The camera head of a robot turns on a long vertical rod. A bearing at the top carries its weight; this part holds the lower bearing, which only guides. It sits on a 40 mm square arm. Positions run along the arm from the rod's axis.

- Bearing: 6902, 15 x 28 x 7 mm, fitted from below before the part goes on the arm.
- A spindle passes through: 15 mm in the bearing, 18 mm below it. The arm has a 24 mm hole for it.
- Two M5 bolts cross the arm, at +58 mm and -40 mm.
- A 4.76 mm plate for the pan drive lies on top and shares those bolts. Its top must be 14.76 mm above the arm.
- The bearing's upper face must be 7.2 mm below the plate's top.
- Side load is 33 N, from the pan chain.
- One a year, indoors.

The stack height leaves 14.76 - 4.76 = 10 mm for this part, so it starts as 40 x 10 mm flat bar in 6061, as wide as the arm. Seat and bolt holes are milled from below in one set-up, which keeps their distances true. The base itself isn't cut, so it is first set level with a dial gauge; that keeps the bearing square to it.

The seat is open at the bottom and 7.56 mm deep. That puts the bearing's upper face where it is asked for and its lower face about half a millimetre inside the housing, so it doesn't touch the arm. The seat is 27.98 mm, a light press.

Above it a 2.4 mm lip with a 24 mm hole stops the outer ring and clears the spindle.

Beside the bearing 6 mm of metal remains, ample for 33 N. The bar is 116 mm long, reaching 10 mm past one bolt and 8 mm past the other. The seat is masked when the part is painted.

The model, in FreeCAD:

```python
"""Foot housing."""

import FreeCAD as App
import Part
from FreeCAD import Vector

TUBE = 40
PLATE_T = 4.76
EDGE_BREAK = 0.3
SEAT_GRIP = 0.02
CLEAR = {2: 2.4, 3: 3.4, 4: 4.5, 5: 5.5, 6: 6.6, 8: 9}  # ISO 273 medium
SHAFT_BEARING_OUTSIDE = 28
LIP_D = 24
STOP_R = 58
HOUSING_H, HOUSING_NOSE, HOUSING_TAIL, HOUSING_BOLT = 10, 68, 48, -40
BEARING_TOP = -7.2


def drilled(at, d, depth, sink=0):
    hole = Part.makeCylinder(d / 2, depth, at)
    if sink:
        hole = hole.fuse(Part.makeCone(sink / 2, d / 2, (sink - d) / 2, at))
    return hole


def bearing_seat(at, outside, depth, fit=-SEAT_GRIP):
    return drilled(at, outside + fit, depth, sink=outside + fit + 2 * EDGE_BREAK)


HOUSING_SEAT = bearing_seat(Vector(0, 0, 0), SHAFT_BEARING_OUTSIDE, depth=HOUSING_H + PLATE_T + BEARING_TOP)
HOUSING_HOLES = [drilled(Vector(x, 0, 0), CLEAR[5], HOUSING_H) for x in (STOP_R, HOUSING_BOLT)]

part = Part.makeBox(HOUSING_TAIL + HOUSING_NOSE, TUBE, HOUSING_H, Vector(-HOUSING_TAIL, -TUBE / 2, 0))
part = part.cut(Part.makeCylinder(LIP_D / 2, HOUSING_H))
for hole in [HOUSING_SEAT, *HOUSING_HOLES]:
    part = part.cut(hole)

result = part.removeSplitter()
Part.show(result)
```
